At each end of the overhead carriage the two side plates need a tie near their top edge. The same piece has to hold the ends of two covers.

Datum: middle of the carriage, z = 0 at the bridge's underside. The side plates' inner faces are at x = +-233, and their top edges at z = 75. The tie's outer face is flush with the plates' ends.

A flat lid lies on top at z = 75. Its M3 screws come down at x = +-120, 3 mm in from the end of the frame. A plastic end cover, 3.5 mm thick, stands against the outer face and is held by M6 thumb screws with a 10 mm shank at x = +-170, z = 60. Technicians take both covers off often.

The loads are handling loads only. We need 300 a year, two per machine.

A plain flat bar does all three jobs: 466 x 35 x 6 mm in S235, laser-cut, then drilled and tapped, and welded between the side plates. Steel welds straight to the frame and holds threads that are used often.

The lid's screws lie 3 mm from the outer face, so 6 mm of thickness puts them in the middle of the edge, with 1.5 mm of metal on each side of the M3 thread. These threads are blind, 8 mm deep.

The thumb screws reach about 6.5 mm past the end cover, so their M6 threads run right through the bar. The bar spans z = 40 to 75, which leaves 12 mm of steel above each M6 hole and 17 mm below.

Both ends of the carriage take the same piece.

The part in FreeCAD (millimetres):

```python
"""Carriage cross bar. x and z are the carriage's; y = 0 is a broad face of the bar, not the carriage's middle."""

import FreeCAD as App
import Part
from FreeCAD import Vector

BRIDGE_W = 650
PROFILE_W = 80
BEAM_X = (BRIDGE_W - PROFILE_W) / 2
PLATE_T, PLATE_FACE = 6, 46  # side plates: thickness, and outer face from the middle of the bridge's beam beside it
FRAME_X = BEAM_X - PLATE_FACE - PLATE_T  # inner face of the side plates
FRAME_Y, FRAME_TOP = (-520, 245), 75
LID_SCREWS = [(x, y) for x in (-120, 120) for y in (FRAME_Y[0] + PLATE_T / 2, FRAME_Y[1] - PLATE_T / 2)]
KNOBS = [(x, 60) for x in (-170, 170)]
Y, Z = Vector(0, 1, 0), Vector(0, 0, 1)
PITCH = {3: 0.5, 4: 0.7, 5: 0.8, 6: 1, 8: 1.25, 10: 1.5, 12: 1.75}


def at_y(y, points):
    return [Vector(u, y, v) for u, v in points]


def holes(d, points, axis, depth):
    return [Part.makeCylinder(d / 2, depth, p, axis) for p in points]


def tapped(d, points, axis, depth):
    """Blind threads; the core hole runs two pitches further."""
    return holes(d, points, axis, depth) + holes(d - PITCH[d], points, axis, depth + 2 * PITCH[d])


bar = Part.makeBox(2 * FRAME_X, PLATE_T, FRAME_TOP - 40, Vector(-FRAME_X, 0, 40))
for hole in holes(6, at_y(0, KNOBS), Y, PLATE_T):
    bar = bar.cut(hole)
for hole in tapped(3, [Vector(x, PLATE_T / 2, FRAME_TOP) for x, _ in LID_SCREWS[::2]], -Z, 8):
    bar = bar.cut(hole)

result = bar
Part.show(result)
```
